- One of two long members of a turnover frame that holds welding fixtures.
- Datum: middle of the frame's length, on the underside of the strip above. x runs along the rail.
- Strip: flat bar 80 x 12 mm, welded along the rail's top. It has 30 M12 threads at 102 mm pitch, from x = -1,479 to +1,479. Fixture bolts come about 1 mm out of its underside.
- End caps: plates 80 mm high, inner faces at x = ±1,490.5, welded to the rail's ends.
- Load: up to 290 kg spread along the length, when the work sits to this rail's side, acting either way as the frame turns over. Sag in the middle at most 2.5 mm, with the strip helping.
- Spatter and grinding dust.
- Quantity: 400 a year.

The load reverses with each half turn and may sit off centre, so a closed section suits both bending and twist. An 80 mm square tube in S235 matches the strip's width and the caps' height. It is sawn square to 2,981 mm, which just fills the space between the caps.

A 4 mm wall is enough. Tube and strip together have a second moment of area of about 2.3 million mm⁴. With 2,850 N spread over 3 m, they sag about 2.1 mm. The tube alone would sag 4.2 mm, so it relies on the welded strip.

Thirty 14 mm holes go through the top wall only, in line with the strip's threads. They let the tips of the M12 bolts through, with 1 mm to spare all round. The bottom wall stays whole.

The part in CadQuery (millimetres):

```python
"""Frame rail. Its origin is in the middle of the tube, 40 mm below the underside of the strip."""

import cadquery as cq

T10 = 9.53
FRAME_L = 3000
TUBE = 80
TUBE_WALL = 4
TUBE_R = 6
HOLE_PITCH = 102
RAIL_HOLES = [((k + 0.5) * HOLE_PITCH, 0) for k in range(-15, 15)]
CAP_T = T10


def box_tube(w, wall, r, length):
    bore = w - 2 * wall
    inside = cq.Workplane("XY").box(length, bore, bore).edges("|X").fillet(r - wall)
    return cq.Workplane("XY").box(length, w, w).edges("|X").fillet(r).cut(inside)


holes = cq.Workplane("XY").pushPoints(RAIL_HOLES).circle(14 / 2).extrude(TUBE / 2)

result = box_tube(TUBE, TUBE_WALL, TUBE_R, FRAME_L - 2 * CAP_T).cut(holes)
```
